The flight pack of our small quadcopter slides by hand into four plastic loops under the belly. Something springy has to press it against the loops, so that it doesn't rattle or slip out when the aircraft bumps into a wall at up to 20 g. The pack weighs 14 g, which makes that 2.7 N.

There is a pocket in the belly for it: 14.4 mm across, 9.2 mm along and 2.6 mm deep. From the pocket's floor, the belly's face is at 2.6 mm and the pack's flat side at 2.8 mm. The pack comes in from the tail and drags across the pocket at every change, several times a day. Its skin is a foil pouch that must not be dented or cut. Whatever you choose has to stay in the pocket without the pack. Yearly need: 30,000.

A foil pouch wants a soft, even push, so I use closed-cell EPDM sponge, which springs back after repeated squeezing.

The pad is 4.4 mm thick and the pack leaves it 2.8, a squeeze of 1.6 mm or 36 percent. A grade that gives at least 63 kPa at a quarter's squeeze presses with more than 0.063 x 15 x 6.6 = 6 N over the full-height part. Friction acts at the pad and again at the loops. At a coefficient of 0.25 that holds 3 N against the 2.7 N needed, to be tested.

It measures 15 x 9.8 mm, 0.6 more than the pocket each way, and so wedges itself in.

The tail side has a ramp. It starts at 2.6 mm, flush with the belly, and reaches full height over 3.2 mm, so the incoming pack rides up instead of pushing the pad out.

The section is constant across the width, so pads are simply cut off a bevelled strip.

The model, in CadQuery:

```python
"""Battery pad."""

import cadquery as cq

BATTERY_PAD_SIZE = (15, 9.8, 4.4)
BATTERY_PAD_RAMP = 3.2
BATTERY_PAD_SINK = 2.6


def battery_pad_section():
    """Corners in y and z. The ramp begins flush with the belly."""
    half, top = BATTERY_PAD_SIZE[1] / 2, BATTERY_PAD_SIZE[2]
    return [(-half, 0), (half, 0), (half, BATTERY_PAD_SINK), (half - BATTERY_PAD_RAMP, top), (-half, top)]


result = (
    cq.Workplane("YZ")
    .polyline(battery_pad_section())
    .close()
    .extrude(BATTERY_PAD_SIZE[0] / 2, both=True)
)
```
